Please design the back half of a toy robot's head. Datum: on the flat seam with the front half, midway between the ears and at their height; y runs back, z up.

- Seam: 153 mm wide at z −22.5, top at z 65.3. The front's tongue is 2.2 mm long and lies 1.15 to 2.1 mm inside the outline.
- Body: two lugs carry the whole head. Their rear faces are at y 15.5, with holes for 2.9 mm screws at x ±50, z −26.5. The shoulders are a 47 mm cylinder along x at y 8, z −57.4. The back's flat top falls rearward at 24 degrees from y 11, z −50.
- Face: screw seats at x ±36, y −27, z −20 and x ±42, y −20, z 20, driven from behind.
- Ears: 33.2 mm discs with 36.4 mm flanges, half in this piece, at x ±79.6, y −2, tilted up 6 degrees.
- Crown: a 42.6 mm button sinks 2 mm; its rails (z 52 to 54) and a 1.6 mm board (from z 43.4) need carrying at x ±24.5.

Loads: 70 N on the head, and table falls. 40,000 a year.

Everything that holds the head passes through this half, so the two lug bosses decide its inside. A straight 70 N pull puts 35 N on each, and a force higher up adds leverage. A 5.8 mm boss alone would lever on the thin back wall, so a 1.3 mm upright rib spreads from it at 45 degrees to the back, and a level rib ties it to the side.

ABS, injection moulded with a 2.2 mm wall, is tough enough for falls and takes its colour in the resin. The skin leaves the seam with draft, so the piece pulls straight off its core.

Four tubes with 6.4 mm bores run forward past the seam to the face's seats. Each ends in a 2 mm floor under the screw head, so the screws are short and sunk from view. The seam edge is cut back inside to take the tongue. Half grooves hold the ears' flanges, and two slotted ribs under the crown guide the button's rails and hold the board. The lower edge is cut to the shoulder cylinder and the back's top, with about 0.25 mm of clearance.

CAD program (build123d, mm):

```python
"""Helmet rear."""

import functools
import math
from bisect import bisect
from itertools import accumulate
from build123d import *

WALL = 2.2
DRAFT = 0.6
CORNER = WALL / 2
GATE_ROOM, GATE_D = 0.5, 1.3  # a gate's vestige stands this high at most, and a pin gate is this wide
LIP_HIGH, LIP_PLAY = 2.2, 0.1
PILOT = 2.3
CLEAR = 3.2
BOSS_D = 5.8
BOSS_GATE = 2.2
TOWER_BORE, TOWER_WALL, TOWER_FLOOR = 6.4, 1.3, 2
WHEEL_R = 38
LEAN = 23
SHOULDER = 87  # from the wheel axis up the body, which leans back by LEAN
HEAD_Y, HEAD_Z = 26, 175.5  # on the helmet's seam, at the height of the ears
NECK_Z = 113
BACK_TOP = 95
YOKE_R = 23.5
RIB = 1.3
LUG_X = 50
LUG_Y = (38.5, 41.5)
LUG_Z = 149
CROWN_Z, HEAD_LOW = 65.3, -72
HEAD_SIDE = (76.5, -22.5, 58, 2.55)
HEAD_FRONT = (52.4, -36.5, 52, 2.58)
HEAD_BACK = (50, -18, 84, 2.45)
HEAD_FULL = {-1: 2.6, 1: 2.05}
FACE_HALF, FACE_HIGH, FACE_Z, FACE_FULL = 64, 44.4, -9.8, (3.15, 2.75)
LEDGE_OUT = 2
LEDGE_T = 1.9
LEDGE_EDGE = 0.5
HEAD_SCREWS = [(s * x, z, y) for s in (1, -1) for x, z, y in ((36, -20, -27), (42, 20, -20))]
BRACE_SLOPE, BRACE_BACK = 45, 0.5  # ribs on the two bosses that carry the head, set back from their ends
FACE_GATE = (HEAD_SCREWS[1][0] - BOSS_GATE, HEAD_SCREWS[1][2], HEAD_SCREWS[1][1])  # on the end of an upper boss
EAR_X = 79.6
EAR_Y = -2
EAR_TILT = 6
EAR_R = 16.6
EAR_BLEND = 3
EAR_FLANK = [(17.7, 0), (22.8, -5.3), (27.5, -15)]  # radius, depth
EAR_FLANGE, EAR_GROOVE = 1.6, (-2.9, -4.3)
BUTTON_R = 21.3
BUTTON_TAB_Z, BUTTON_TAB_HALF, BUTTON_TRAVEL, HANGER_X = (52, 54), 16, 2, 24.5
KEY_BOARD_Z = 43.4
KEY_TAB_HALF = 7
ARM_TILT = 15
BOARD_T = 1.6
BODY = Pos(0, 0, WHEEL_R) * Rot(-LEAN, 0, 0)
HEAD = Pos(0, HEAD_Y, HEAD_Z)
AXIS = BODY * Pos(0, 0, SHOULDER) * Rot(LEAN - ARM_TILT, 0, 0)
SIDES = (1, -1)
EARS = [Pos(s * EAR_X, EAR_Y, 0) * Rot(0, s * (90 - EAR_TILT), 0) for s in SIDES]
FRONT, REAR = -1, 1
CUT, KEEP = Mode.SUBTRACT, Mode.INTERSECT


def tan(degrees):
    return math.tan(math.radians(degrees))


def rod(d, start, end, draft=DRAFT):
    """A round boss or hole, d across at start, that widens toward end by its draft."""
    start, end = Vector(start), Vector(end)
    plane, long = Plane(start, z_dir=end - start), (end - start).length
    return Solid.make_cone(d / 2, d / 2 + long * tan(draft), long, plane) if draft else Solid.make_cylinder(d / 2, long, plane)


def slab(xs, ys, zs, along="y", draft=0):
    """A rib or pocket between these limits, which hold at the first limit along that axis; toward the second it widens by its draft."""
    spans, k = (xs, ys, zs), "xyz".index(along)
    start, end = spans[k]
    a, b = (abs(spans[(k + i) % 3][1] - spans[(k + i) % 3][0]) for i in (1, 2))
    way, across = (Vector([float(i == j % 3) for i in range(3)]) for j in (k, k + 1))
    way *= math.copysign(1, end - start)
    foot = Vector([start if i == k else sum(spans[i]) / 2 for i in range(3)])
    plane, grow = Plane(foot, x_dir=across, z_dir=across.cross(way)), abs(end - start) * tan(draft)
    return Solid.make_wedge(a, abs(end - start), b, -grow, -grow, a + grow, b + grow, Plane(plane.from_local_coords((-a / 2, 0, -b / 2)), plane.x_dir, plane.z_dir))


def around(middle, half):
    return middle - half, middle + half


def arch(centre, across, deep, full, lean=1.2):
    """Half a superellipse, shut by its chord on the seam; it leaves the seam at the angle lean, for draft."""
    centre, across, deep = Vector(centre), Vector(across), Vector(deep)
    pinch = deep.length * tan(lean) / across.length
    fine = []
    for k in range(401):
        c, s = math.cos(k * math.pi / 400), math.sin(k * math.pi / 400)
        r = (abs(c) ** full + abs(s) ** full) ** (-1 / full)
        fine.append(centre + across * (c * r * (1 - pinch * s * r)) + deep * (s * r))
    run = [0, *accumulate((q - p).length for p, q in zip(fine, fine[1:]))]
    spots = [(bisect(run, s := run[-1] * k / 16) - 1, s) for k in range(1, 16)]
    points = [fine[0], *(fine[i] + (fine[i + 1] - fine[i]) * ((s - run[i]) / (run[i + 1] - run[i])) for i, s in spots), fine[-1]]
    ways = [(deep * way - across * pinch).normalized() * (run[-1] / 16) for way in (1, -1)]
    return Wire([Edge.make_spline(points, ways, parameters=list(range(17)), scale=False), Edge.make_line(points[-1], points[0])])


def turned(*corners):
    """A body of revolution about z; a third number rounds that corner of its profile."""
    with BuildPart() as part:
        with BuildSketch(Plane.XZ) as profile:
            Polygon(*(c[:2] for c in corners), align=None)
            for r, z, *radius in corners:
                if radius:
                    fillet(profile.vertices().sort_by_distance((r, z, 0))[0], radius[0])
        revolve(axis=Axis.Z)
    return part.part


def wall_at(skin, x, z, side):
    """Where a line along the pull meets that skin."""
    return side * max(side * point.Y for point, _ in skin.find_intersection_points(Axis((x, 0, z), (0, 1, 0))))


def boss(skin, x, z, top, side, d=BOSS_D, hole=PILOT):
    """A screw boss on a shell's inside, and its pilot, cored down to the wall."""
    return rod(d, (x, top, z), (x, side * 60, z)), pilot(hole, (x, top, z), (x, wall_at(skin, x, z, side) - side * 0.3, z))


def tower(x, z, joint, mouth):
    """The well that a screw is driven down from behind: its outside, and its bores."""
    outside = rod(TOWER_BORE + 2 * TOWER_WALL, (x, joint, z), (x, mouth, z))
    return outside, [rod(TOWER_BORE, (x, joint + TOWER_FLOOR, z), (x, mouth + 1, z)), rod(CLEAR, (x, joint - 1, z), (x, joint + 3, z), 0)]


def pilot(d, mouth, floor):
    """The cored hole of a thread-forming screw, with its lead-in."""
    mouth, way = Vector(mouth), (Vector(floor) - Vector(mouth)).normalized()
    return rod(d + 0.08, mouth - way * 0.5, floor, -0.55) + rod(d + 1, mouth - way * 0.2, mouth + way * 0.6, -40)


def gate_pocket(at, way):
    """Takes the vestige of the pin gate that points this way from the piece seated here."""
    at, way = Vector(at), Vector(way)
    return rod(GATE_D + 0.8, at + way * GATE_ROOM, at - way * 0.2)


def head_row(z, w):
    """Height, half width and depth to front and back of the helmet's section at z."""
    sizes = []
    for size, at, run_out, full in (HEAD_SIDE, HEAD_FRONT, HEAD_BACK):
        share = (1 - ((z - at) / (CROWN_Z - at)) ** full) ** (1 / full) if z > at else math.sqrt(1 - ((at - z) / run_out) ** 2)
        sizes.append((size - w) * share)
    middle = HEAD_SIDE[1]
    return z - w * (z - middle) / (CROWN_Z - middle), *sizes


def head_heights(count=26):
    """Heights at even steps up the helmet's side."""
    fine = [CROWN_Z - 0.15 - (CROWN_Z - 0.15 - HEAD_LOW) * (1 - k / 600) ** 2.5 for k in range(601)]
    rows = [head_row(z, 0) for z in fine]
    run = [0, *accumulate(math.hypot(q[0] - p[0], q[1] - p[1]) for p, q in zip(rows, rows[1:]))]
    return [fine[min(bisect(run, run[-1] * k / (count - 1)), 600)] if k else fine[0] for k in range(count)]


@functools.cache
def head_skin(side, w=0):
    rows = [head_row(z, w) for z in head_heights()]
    return Solid.make_loft([arch((0, 0, z), (half, 0, 0), (0, -front if side == FRONT else back, 0), HEAD_FULL[side], 1.2 * (HEAD_SIDE[0] / half) ** 1.3)
                            for z, half, front, back in rows])


def head_rim(w):
    """The helmet's outline on its seam."""
    rows = [head_row(z, w) for z in head_heights()]
    right, left = ([(s * half, 0, z) for z, half, *_ in rows] for s in SIDES)
    return Face(Wire([Edge.make_spline(right), Edge.make_line(right[-1], left[-1]), Edge.make_spline(left[::-1]), Edge.make_line(left[0], right[0])]))


def face_window(grow, draft):
    """The face's outline, drawn through the front of the helmet; a positive draft widens it forward."""
    sections = []
    for y in (1, -60):
        more, points = grow + (-y - 35) * tan(draft), []
        for k in range(40):
            c, s = math.cos(k * math.pi / 20), math.sin(k * math.pi / 20)
            full = FACE_FULL[s < 0]
            r = (abs(c) ** full + abs(s) ** full) ** (-1 / full)
            points.append(((FACE_HALF + more) * c * r, y, FACE_Z + (FACE_HIGH + more) * s * r))
        sections.append(Wire([Edge.make_spline(points, periodic=True, parameters=list(range(41)))]))
    return Solid.make_loft(sections, ruled=True)


def lip(rim):
    """The tongue on a front shell's seam."""
    return Solid.extrude(rim(WALL / 2 + LIP_PLAY / 2), (0, LIP_HIGH, 0)) - Solid.extrude(rim(WALL - 0.1), (0, LIP_HIGH, 0))


def rebate(rim):
    """Its room in the rear shell."""
    return Solid.extrude(rim(WALL / 2 - LIP_PLAY), (0, LIP_HIGH + 0.2, 0))


def deck_room(grow=0):
    return slab((-120, 120), (-47, 9), (-99, NECK_Z - HEAD_Z + GATE_ROOM + grow), draft=DRAFT)


def helmet_seat(side, grow=0):
    """What the body takes out of the helmet: the shoulders, and the deck in front or the top of the back behind."""
    axis, r = (HEAD.inverse() * AXIS).position, YOKE_R + 0.25 + grow
    shoulders = rod(2 * r, axis - (110, 0, 0), axis + (110, 0, 0), 0)
    if side == FRONT:
        with BuildPart() as seat:
            add([shoulders, deck_room(grow)])
            add(slab((-105, 105), (-50, 5), (-110, 0)), mode=KEEP)
            fillet(seat.edges().filter_by(Axis.X).sort_by_distance((0, axis.Y - r, axis.Z))[0], CORNER - grow)  # clears the body's rounded crease
        return [seat.part]
    back = slab((-110, 110), (-30, 80), (40, BACK_TOP + 0.85 + grow), draft=-1.2).moved(HEAD.inverse() * BODY)
    nape = slab((-40, 40), (45, 30), (-99, NECK_Z - HEAD_Z - 0.4 + grow), draft=DRAFT)  # a flat for the gate
    return [shoulders, back, nape, slab((-90, 90), (axis.Y, -9), (axis.Z - 20, axis.Z + r + 0.02), draft=DRAFT)]


def ear_seat(grow=0):
    """Bore and groove for an ear disc, and the hollow behind them. The groove clears the gate on the disc's flange."""
    r, groove, (top, floor) = EAR_R + 0.15 + grow, EAR_R + EAR_FLANGE + GATE_ROOM + grow, EAR_GROOVE
    return turned((0, 25), (r, 25), (r, top + 0.1), (groove, top + 0.05), (groove, floor - 0.12), (r - 0.8, floor - 0.17), (r - 0.8, floor - 1.5),
                  (r + 3.8, floor - 1.7), (r + 9, -18), (0, -18))


def button_hole(grow=0):
    return rod(2 * (BUTTON_R + 0.25 + grow), (0, 0, BUTTON_TAB_Z[0] - 3), (0, 0, 90), 0)


def helmet(side):
    """What the two halves of the helmet share: shell, ears and the ribs that carry the button."""
    with BuildPart() as ear:
        with BuildSketch(Plane.XZ):
            with BuildLine():
                ThreePointArc(*EAR_FLANK)
                Polyline(EAR_FLANK[-1], (0, EAR_FLANK[-1][1]), (0, 0), EAR_FLANK[0])
            make_face()
        revolve(axis=Axis.Z)
    room = head_skin(side, WALL)
    if side == FRONT:
        with BuildPart() as inside:
            add(room)
            add(face_window(LEDGE_OUT, 1) - head_skin(FRONT, WALL + LEDGE_T), mode=CUT)
            fillet(inside.edges().sort_by(SortBy.LENGTH)[-2:], LEDGE_EDGE)  # both edges of the step behind the face's ledge
        room = inside.part
    with BuildPart() as shell:
        add(head_skin(side))
        add([ear.part.moved(at) & slab((-99, 99), (0, side * 99), (-99, 99)) for at in EARS])
        fillet([e for e in shell.faces().sort_by(SortBy.AREA)[-1].edges() if abs((e @ 0.5).Z) < EAR_R and abs((e @ 0.5).Y) > EAR_R], EAR_BLEND)
        add(room, mode=CUT)
        for s in SIDES:
            hanger = slab(around(s * HANGER_X, RIB / 2), (0, side * 50), (KEY_BOARD_Z - 2.5, 80), draft=DRAFT) & head_skin(side, WALL / 2)
            add(hanger - [slab((-40, 40), (side * (BUTTON_TAB_HALF + 1), -side), (BUTTON_TAB_Z[0] - BUTTON_TRAVEL, BUTTON_TAB_Z[1] + 0.02), draft=DRAFT),
                          slab((-40, 40), (side * (KEY_TAB_HALF + 0.15), -side), (KEY_BOARD_Z, KEY_BOARD_Z + BOARD_T + 0.2), draft=DRAFT)])
        if side == FRONT:
            add(lip(head_rim) - slab((-99, 99), (-1, 5), around(0, EAR_FLANK[1][0] + 2)))
        else:
            add(rebate(head_rim), mode=CUT)
        add([ear_seat().moved(at) for at in EARS], mode=CUT)
        for cutter in helmet_seat(side):
            add(cutter, mode=CUT)
    return shell.part


def boss_braces(s):
    """The head hangs on two bosses alone: an upright rib ties each to the helmet's back, and a level one to its side"""
    x, y, z = s * LUG_X, LUG_Y[1] - HEAD_Y + BRACE_BACK, LUG_Z - HEAD_Z
    back = HEAD_BACK[0]
    upright = slab(around(x, RIB / 2), (y, back), around(z, back), draft=DRAFT) & rod(BOSS_D - 1, (x, y, z), (x, back, z), BRACE_SLOPE)
    return [upright, slab((x, s * HEAD_SIDE[0]), (y, back), around(z, RIB / 2), draft=DRAFT)]


towers, bores = zip(*[tower(x, z, y, 60) for x, z, y in HEAD_SCREWS])
bosses, pilots = zip(*[boss(head_skin(REAR, WALL), s * LUG_X, LUG_Z - HEAD_Z, LUG_Y[1] - HEAD_Y, REAR) for s in SIDES])
inside = head_skin(REAR, WALL / 2) + slab((-60, 60), (-40, 1), (-40, 30))
with BuildPart() as shell:
    add(helmet(REAR))
    add([post & inside for post in towers + bosses])
    add([rib & head_skin(REAR, WALL / 2) for s in SIDES for rib in boss_braces(s)])
    add([button_hole(), *pilots, *(bore for pair in bores for bore in pair), gate_pocket(FACE_GATE, (0, 1, 0))], mode=CUT)

result = shell.part
```
